Where two sections of a robot arm turn against each other, a rubber cover ring on one section runs close to the painted end face of the other. If it touches, it squeals and wears the paint. Put something between them.

Datum: the joint axis and the end face. The face is a flat ring from radius 55.4 to 59 mm. Inside it, up to radius 55, lies a separate screwed ring that must stay removable. The rubber is 1.5 mm thick, from radius 58 to 59.5, and its edge stands 0.7 mm off the end face. It passes at up to 180° a second, 0.19 m/s, in both directions. Splashes reach the place. 150 joints of this size are built each year.

Only 0.7 mm is available, so the answer is a film and not a bearing. PET is smooth, hard and unaffected by water, and rubber slides on it where it would grip paint.

The film is 0.5 mm thick, which leaves 0.2 mm of air. The rubber touches only when it creeps or is pushed, and then it meets the film.

The ring is cut by laser and has an adhesive back, because a face 3.6 mm wide has no room for screws. It runs from radius 55.5 to 59.3 mm. The inner edge stays clear of the screwed ring, which can come out without peeling the film. The outer edge reaches 0.3 mm past the housing and so covers 1.3 of the rubber's 1.5 mm.

CAD program (build123d, mm):

```python
"""Large slide ring. Self-adhesive film on the housing's end face, where the rubber cover ring turns past it.

z = 0 is the side toward the rubber; the adhesive side, at z = 0.5, lies on the end face."""

from types import SimpleNamespace as Sizes
from build123d import *

LARGE_LIP = Sizes(name="Large", r=59, half=6.5, neck=46.5, lip=49.5, tip=2.6, bore=39, dowel=4, dowel_r=42.8, screw=3, screw_r=53.4, seat=8.5, length=16)
LARGE = Sizes(
    name="Large", lip=LARGE_LIP, r=59, wall=4, branch_z=70, blend=5, rim_z=112, top=143, crown=7, taper=2.5, pocket=(26, 32),
    ring=(40, 55, 7, 15), ring_screws=(3, 12, 50, 8), output_seal=(35, 40, 8, 13), rollers=(30, 45, 15, 28),
    hub=(24, 12), hub_screws=(5, 25, 17.5, 12), hub_dowel=(5, 16), tube=(9.5, 10.5), boss=(12.5, 23, 31, 38), cup=(31.3, 32),
    spline=(32.1, 42.5, 42, 52), spline_screws=(4, 16, 37.5, 12), shaft_seal=(15, 18.5, 53, 57), bearing=(15, 21, 57, 64), race=17.3,
    nose=13, circlip=(12.45, 15.6, 1.2), shaft_end=12.5, clutch_r=21, clutch_clip=(14.3, 18, 1.5), keyway=(4, 1.5),
    rotor=(17, 26, 68, 87), stator=(26.5, 42.5, 69, 86), winding=4, plate=(18.5, 49, 92, 96), plate_r=45.8,
    screw=3, brake_r=31, lead_r=35, spacer_r=42, board=(47, 33), lug=(54, 8.6), lug_angles=(45, 135, 225, 315), cap_screws=(20, 16), leads=(50, 45, 26),
    plugs={"J1": (-33, 0, 0), "J2": (23, 0, 0), "J3": (23, 15.5, 0), "J4": (29, -13, 0), "J5": (-4, -34, 90)}, pegged=["J5"])
SLIDE_RING = 0.5
UP = (Align.CENTER, Align.CENTER, Align.MIN)
j = LARGE

with BuildPart() as ring:
    Cylinder(j.r + 0.3, SLIDE_RING, align=UP)
    Cylinder(j.ring[1] + 0.5, SLIDE_RING, align=UP, mode=Mode.SUBTRACT)

result = ring.part
```
